Six bare copper bars run side by side under the edge of a steel beam in a transformer. These parts hold them apart, at intervals along their length.

Datum: an M10 bolt's axis, at the underside of the beam's flange.

- Bars stand on edge, 5 x 40, with middles 72 to 192 out at 24 pitch, and lower edges 35 below the flange.
- A separate insulating cap, 155 long, covers the bars' upper halves from 15 below the flange upward. Two M8 insulating bolts hold it, 84 and 180 out.
- The flange reaches 28 outward from the bolt; the near face of the beam's web is 24 inward.
- Bars carry up to 1,200 V and 303 A, in air hot enough for class H insulation.
- A short circuit pushes a bar sideways with up to 0.7 kN at one of these parts.
- The last part of each row hangs on the bars alone.
- 1,200 a year.

It must insulate, stay stiff when hot and hold threads, so I mill it from class H glass-epoxy laminate, 230 long, 60 high and 30 wide.

The inner end stands at full height against the flange and takes the M10 in a blind thread 28 deep, since laminate threads are weak. From 53 out, the top is cut down to 15 below the flange, where the cap begins. Six slots go 20 deeper, so cleat and cap each hold half of a bar, and bars can be laid in from above. Slots are 5.4 wide for 5 mm bars, which allows for bars that aren't quite straight.

Between slots stand teeth 18.6 thick. The M8 threads lie in the middle of two of them, with 5 mm of laminate on each side. On such a tooth 0.7 kN, 10 mm up, bends 22 × 18.6² / 6 mm³ at under 6 MPa. Below the slots 25 mm run through, broken only by the two M8 threads.

The part in FreeCAD (millimetres):

```python
"""Bar cleat."""

import FreeCAD as App
import Part
from FreeCAD import Vector

AXIS_Z = 720  # middle of the shell above the ground
PILOT_D = 36
GLAND_D = 25
WINDOW_H = 680
CORE_STEPS = [(240, 70), (220, 118), (190, 162), (150, 200), (120, 218)]  # sheet width, stack depth
CORE_W = CORE_STEPS[0][0]
YOKE_Z = (WINDOW_H + CORE_W) / 2
CLAMP_H = 140
CLAMP_HOLE_Y = 156
CLAMP_UNDER = AXIS_Z + YOKE_Z - CLAMP_H / 2
BAR_W = 40
BAR_Y = 228
BAR_Z = 1075
BAR_PITCH = 24
CLEAT_Y, CLEAT_L, CLEAT_W, CLEAT_H = 135, 230, 30, 60
BAR_SLOT = 5.4
CAP_L = 155
CAP_T = 30
PITCH = {4: 0.7, 6: 1, 8: 1.25, 10: 1.5, 12: 1.75, 16: 2, 20: 2.5, GLAND_D: 1.5, PILOT_D: 1.5}
TAP_DRILL = {4: 3.3, 6: 5, 8: 6.8, 10: 8.5, 12: 10.2, 16: 14, GLAND_D: 23.5, PILOT_D: 34.5}
LAMINATE_THREAD = 28  # depth of a blind M10 thread in laminate
LV_ENDS = ("a", "x", "b", "y", "c", "z")


def drill(part, spots, d, depth=None):
    """Holes in the piece being built, through or to a depth under its top."""
    depth = depth or CLEAT_H + 1
    return part.cut([Part.makeCylinder(d / 2, depth, Vector(x, y, -depth)) for x, y in spots])


def core_depth(d, depth):
    return depth + 3 * PITCH[d]


def tap_blind(part, spots, d, depth):
    part = drill(part, spots, d, depth)
    return drill(part, spots, TAP_DRILL[d], core_depth(d, depth))


BAR_YS = [-BAR_Y - k * BAR_PITCH for k in range(len(LV_ENDS))]
CLEAT_TIP, CLEAT_SPLIT = CLAMP_HOLE_Y - CLEAT_Y - CLEAT_L, BAR_Z + BAR_W / 2 - CLAMP_UNDER
CLEAT_SLOTS = [CLAMP_HOLE_Y + y for y in BAR_YS]
CAP_HOLES = [(0, CLEAT_SLOTS[0] - BAR_PITCH / 2), (0, CLEAT_SLOTS[-1] + BAR_PITCH / 2)]

part = Part.makeBox(CLEAT_W, CLEAT_L, CLEAT_H, Vector(-CLEAT_W / 2, CLEAT_TIP, -CLEAT_H))
part = part.cut(Part.makeBox(CLEAT_W, CAP_L + 1, CAP_T, Vector(-CLEAT_W / 2, CLEAT_TIP, CLEAT_SPLIT)))
part = part.cut([
    Part.makeBox(CLEAT_W, BAR_SLOT, BAR_W, Vector(-CLEAT_W / 2, y - BAR_SLOT / 2, BAR_Z - CLAMP_UNDER))
    for y in CLEAT_SLOTS
])
part = tap_blind(part, [(0, 0)], 10, LAMINATE_THREAD)
part = drill(part, CAP_HOLES, 8)

result = part.removeSplitter()
Part.show(result)
```
